Behind a vending machine's locked service door, mains units sit on a rail on an upright plate. This part keeps a technician's hands off them. Take u along the rail and v upward from the rail's middle, z out from the plate.

- The rail is 350 long, and the plate reaches u ±200. The plate is free from v -150 to +230.
- The tallest units are 125 high and stand out to z 118. Wires bend round as far as v ±85.5.
- Two supplies of 240 W and 120 W give off up to about 50 W of heat.
- The breaker's lever and test button, at u 130, v 0, must stay within reach.
- Wires leave along the rail, at its ends.
- It comes off with a screwdriver.
- 300 a year.

The guard is a bridge over the rail: a cover, two walls and two feet, bent from one 1 mm galvanised sheet. It is 370 mm long, 190 mm high and 135 mm deep. That leaves 16 mm in front of the deepest units and 8.5 mm beyond the wires' bends.

The heat rises along v, so the lower and upper walls each have twelve slots of 90 by 5 mm, about 53 cm² a wall and too narrow for a finger. A 60 mm square window in the cover gives access to the breaker. The 20 mm feet turn outward, and one screw through each holds the guard, so it comes off quickly.

Both ends are open for the wires. The guard therefore makes accidental touch less likely but does not enclose the mains, and a hand put in at an end or through the window could still reach a terminal. It relies on the locked door and on isolating the machine first, by pulling its mains plug, since the breaker's lever leaves the wires that feed it live.

The test button, though, works only with the power on. A finger then goes in through the 60 mm window near live terminals, and the guard does not keep it off them. The terminals themselves must do that. The designer who chooses the rail's units is therefore asked for finger-safe terminals (IP20, which a 12 mm test finger cannot touch) on every mains unit: the breaker, the terminal block, both supplies and the mains relay. This is usual for such units. Only with them may the button and the lever be worked with the power on, and for any other work behind the guard the mains plug is pulled first.

CAD program (FreeCAD, mm):

```python
"""Mains guard. x runs along u, y along v and z out from the plate.
The origin is the plate's middle, 250 above the rail's, so the rail lies at y = -250."""

import FreeCAD as App
import Part
from FreeCAD import Vector
import math

LAP = 20
CLEAR = 4.8
DIN_V = -250
BREAKER_U = 130
GUARD = (370, 190, 135)
UP = Vector(0, 0, 1)


def about(middle, size):
    return middle - size / 2, middle + size / 2


def holes(shape, d, points, way, reach=6):
    """Holes through the walls that lie within reach of the points."""
    return shape.cut([Part.makeCylinder(d / 2, 2 * reach, p - way * reach, way) for p in points])


def bent(corners):
    """Section of a sheet with square bends; each corner is (point, radius)."""
    points = [p for p, _ in corners]
    runs, arcs = [], []
    for k, (p, r) in enumerate(corners):
        before = (points[k - 1] - p).normalize()
        after = (points[(k + 1) % len(points)] - p).normalize()
        a, b = p + before * r, p + after * r
        runs.append((a, b))
        middle = p + (before + after) * (r * (1 - math.sqrt(0.5)))
        arcs.append(Part.Arc(a, middle, b).toShape() if r else None)
    edges = []
    for k, (a, b) in enumerate(runs):
        edges.append(Part.LineSegment(runs[k - 1][1], a).toShape())
        if arcs[k]:
            edges.append(arcs[k])
    return Part.Face(Part.Wire(edges))


def slot(x, y, z, length, width):
    """An upright slot in x and z, centred on the point."""
    r = width / 2
    low, high = z - length / 2 + r, z + length / 2 - r
    return Part.Face(Part.Wire([
        Part.LineSegment(Vector(x + r, y, low), Vector(x + r, y, high)).toShape(),
        Part.Arc(Vector(x + r, y, high), Vector(x, y, high + r), Vector(x - r, y, high)).toShape(),
        Part.LineSegment(Vector(x - r, y, high), Vector(x - r, y, low)).toShape(),
        Part.Arc(Vector(x - r, y, low), Vector(x, y, low - r), Vector(x + r, y, low)).toShape(),
    ]))


GUARD_SCREWS = [Vector(0, v, 1) for v in about(DIN_V, GUARD[1] + 20)]

wide, high, deep = GUARD
t = 1
front, back = about(DIN_V, high)
section = [
    (front - LAP, 0, 0),
    (front + t, 0, 2 * t),
    (front + t, deep - t, t),
    (back - t, deep - t, t),
    (back - t, 0, 2 * t),
    (back + LAP, 0, 0),
    (back + LAP, t, 0),
    (back, t, t),
    (back, deep, 2 * t),
    (front, deep, 2 * t),
    (front, t, t),
    (front - LAP, t, 0),
]
part = bent([(Vector(-wide / 2, y, z), r) for y, z, r in section]).extrude(Vector(wide, 0, 0))
part = holes(part, CLEAR, GUARD_SCREWS, UP)

# over the breaker's lever and test button
part = part.cut(Part.makeBox(60, 60, 4, Vector(BREAKER_U - 30, DIN_V - 30, deep - 2)))

slots = [
    slot((k - 5.5) * 14, DIN_V - high, deep / 2, 90, 5).extrude(Vector(0, 2 * high, 0))
    for k in range(12)
]
part = part.cut(slots)

result = part
Part.show(result)
```
